Design the side plate that holds a lifting cylinder's foot under the lower end of a robot arm's first boom, on the side where the pin is locked. Take the boom's pivot as datum, with x along the boom. A steel boss of 68 mm passes through the plate there. The boom is a steel tube 80 deep, centred on the x axis from x = 66 onwards, and the plate's inner face lies on its side. The cylinder's 35 mm pin sits at (-20, -92), is fixed against turning, and enters from the inner face. A keeper on the outer face needs an M8 screw at (6, -77). The plate takes 44 kN of shock load, within 13° of the boom's line. Rubble strikes it; 150 a year.

The load acts 92 mm below the boom's axis, so the plate works as a short bracket in its own plane. It is laser-cut from 12 mm wear steel. The pin bears straight on the plate, with no bush, at 44,000 / (35 × 12) = 105 MPa, and 450 HB keeps that hole round under shocks and resists gouging.

The plate works hardest at the tube's end, x = 66, where it is 91 mm deep and still carries everything alone. With the load tilted by 13° the lever is 107 mm: 44 kN × 107 mm / 16,600 mm³ = 284 MPa, and 40 MPa of straight pull makes 324 MPa. Steel of 450 HB yields near 1,200 MPa, which leaves room for the softer zone beside the welds. The neck between pin and boss is narrower, 84 mm, but its lever is much shorter. A 42 mm round surrounds the pin and a 50 mm round the boss, whose hole has 0.4 mm of room for welding. Ahead of them the outline tapers along the tube to a nose of 16 mm radius that ends at x = 288, so that the weld has no blunt end across the boom.

The pin's hole is bored in line with the opposite plate after welding, with a 1 mm lead-in.

CAD program (build123d, mm):

```python
"""Far foot plate."""

import math
from build123d import *

LIFT_FOOT = (-20, -92)  # second cylinder, on the first boom
PIN_D = 35
KEEPER_REACH = 30
EYE_D = 68
PLATE_T, LOBE_R = 12, 42
LEAD_IN, WELD_GAP = 1, 0.4
EDGE_BREAK = 0.5  # chamfer on cut edges that a hand meets, where the piece is not tumbled


def turned(point, angle):
    return Vector(*point).rotate(Axis.Z, angle)


def heading(a, b):
    return math.degrees(math.atan2(b.Y - a.Y, b.X - a.X))


def lobe(centre, radius):
    """A round of an outline about a centre; a negative radius is a hollow."""
    return Vector(*centre), radius, 0


def corner(x, y, radius=0):
    return Vector(x, y), 0, radius


def outline(*nodes):
    """A flat face: straight edges run anticlockwise from each lobe or rounded corner to the next."""
    ways = []
    for (a, first, _), (b, second, _) in zip(nodes, nodes[1:] + nodes[:1]):
        ways.append(turned((1, 0), heading(a, b) - math.degrees(math.asin((second - first) / (b - a).length))))
    ends = []
    for (centre, radius, rounding), coming, going in zip(nodes, ways[-1:] + ways, ways):
        back = rounding * math.tan(math.radians(coming.get_angle(going)) / 2)
        ends.append((centre + turned(coming, -90) * radius - coming * back, centre + turned(going, -90) * radius + going * back, coming))
    edges = []
    for (start, end, coming), following in zip(ends, ends[1:] + ends[:1]):
        if (end - start).length > 1e-6:
            edges.append(Edge.make_tangent_arc(start, coming, end))
        edges.append(Edge.make_line(end, following[0]))
    return Face(Wire(edges))


def keeper_screw(pin):
    x, y, angle = pin
    return tuple(Vector(x, y) + turned((KEEPER_REACH, 0), angle))[:2]


def fork_plate(shape, thickness, pins, tapped=(), cut_outs=(), edge=EDGE_BREAK):
    """One plate of a fork: line-bored for its pins, which enter at the top, and tapped M8 where it takes screws."""
    with BuildPart() as plate:
        with BuildSketch():
            add(shape)
        extrude(amount=thickness)
        if edge:
            chamfer(plate.edges().filter_by(Plane.XY), edge)
        for cut_out in cut_outs:
            extrude(cut_out, amount=thickness, mode=Mode.SUBTRACT)
        with Locations(*[(x, y, thickness) for x, y, _ in pins]):
            CounterSinkHole(PIN_D / 2, PIN_D / 2 + LEAD_IN, counter_sink_angle=90)
        if tapped:
            with Locations(*tapped):
                Hole(4)
    return plate.part


def disc(centre, diameter):
    return Pos(*centre) * Face(Wire.make_circle(diameter / 2))


FOOT_PINS = [(*LIFT_FOOT, 30)]
tapped = [keeper_screw(FOOT_PINS[0])]

shape = outline(lobe(LIFT_FOOT, LOBE_R), corner(26, -54, 22), corner(170, -32, 300), lobe((272, -6), 16), corner(80, 42, 200), lobe((0, 0), 50))

result = fork_plate(shape, PLATE_T, FOOT_PINS, tapped, [disc((0, 0), EYE_D + WELD_GAP)])
```
